The dust skirt of a floor grinder scrapes along walls and door frames. Design a bumper that takes this wear instead of the skirt.

1. The skirt is a rubber ring, 807.6 mm outside and 4 mm thick. Its lower edge runs 1 mm above the floor.
2. The lowest 20 mm must stay free to bend over bumps.
3. Above 60 mm the skirt is backed by a steel wall; the bumper stays below that.
4. The machine passes 900 mm doorways, so the bumper may add no more than 10 mm to the width.
5. It lives in water, alkaline concrete slurry and sunlight, and must not mark walls.
6. 200 a year.

The bumper has to flex with the skirt, so it is rubber as well. EPDM stands up to water, alkali and sunlight, and a grey grade leaves no black marks.

A strip is cut from 3 mm sheet and bent round cold, and its ends are vulcanised together hot into a closed ring. A mould more than 800 mm across would not pay for 200 pieces. The inside is 807.6 mm, the same as the skirt's outside, so it lies flat for bonding without stretch. It adds 6 mm to the width.

The band is 26 mm high. In the 39 mm between the free edge and the steel wall that leaves 13 mm to place it, so neither the bending edge nor the step at the wall is stiffened. The section is a plain rectangle.

The model, in build123d:

```python
"""Wear band. Its lower edge lies on z = 0, which is 22 mm above the floor."""

import math
from build123d import *

SHROUD_D = 800
SKIRT_T = 4
SKIRT_STRETCH = 0.2
BAND_H = 26
BAND_T = 3


def rounding(before, corner, after, radius):
    """Start, middle and end of the arc that rounds a corner."""
    u, v = (before - corner).normalized(), (after - corner).normalized()
    half = math.acos(max(-1, min(1, u.dot(v)))) / 2
    return corner + u * (radius / math.tan(half)), corner + (u + v).normalized() * (radius / math.sin(half) - radius), corner + v * (radius / math.tan(half))


def bent_line(points, radii, close=False):
    """Straights and arcs through the points."""
    points = [Vector(p) for p in points]
    runs = [rounding(points[k - 1], p, points[(k + 1) % len(points)], r) if r else (p,) for k, (p, r) in enumerate(zip(points, radii))]
    with BuildLine() as line:
        for k, run in enumerate(runs):
            if len(run) == 3:
                ThreePointArc(*run)
            if (close or k + 1 < len(runs)) and (run[-1] - runs[(k + 1) % len(runs)][0]).length > 1e-6:
                Line(run[-1], runs[(k + 1) % len(runs)][0])
    return line.wire()


def outline(corners, plane=Plane.XY):
    """A face from corners (x, y) or (x, y, radius)."""
    if sum(a[0] * b[1] - b[0] * a[1] for a, b in zip(corners, corners[1:] + corners[:1])) < 0:
        corners = corners[::-1]
    return plane * Face(bent_line([c[:2] for c in corners], [c[2] if len(c) > 2 else 0 for c in corners], close=True))


inside = SHROUD_D + 2 * (SKIRT_T - SKIRT_STRETCH)
t = BAND_T
height = BAND_H
arc = 360

with BuildPart() as strip:
    revolve(outline([(inside / 2, 0), (inside / 2 + t, 0), (inside / 2 + t, height), (inside / 2, height)], Plane.XZ), Axis.Z, arc)

result = strip.part
```
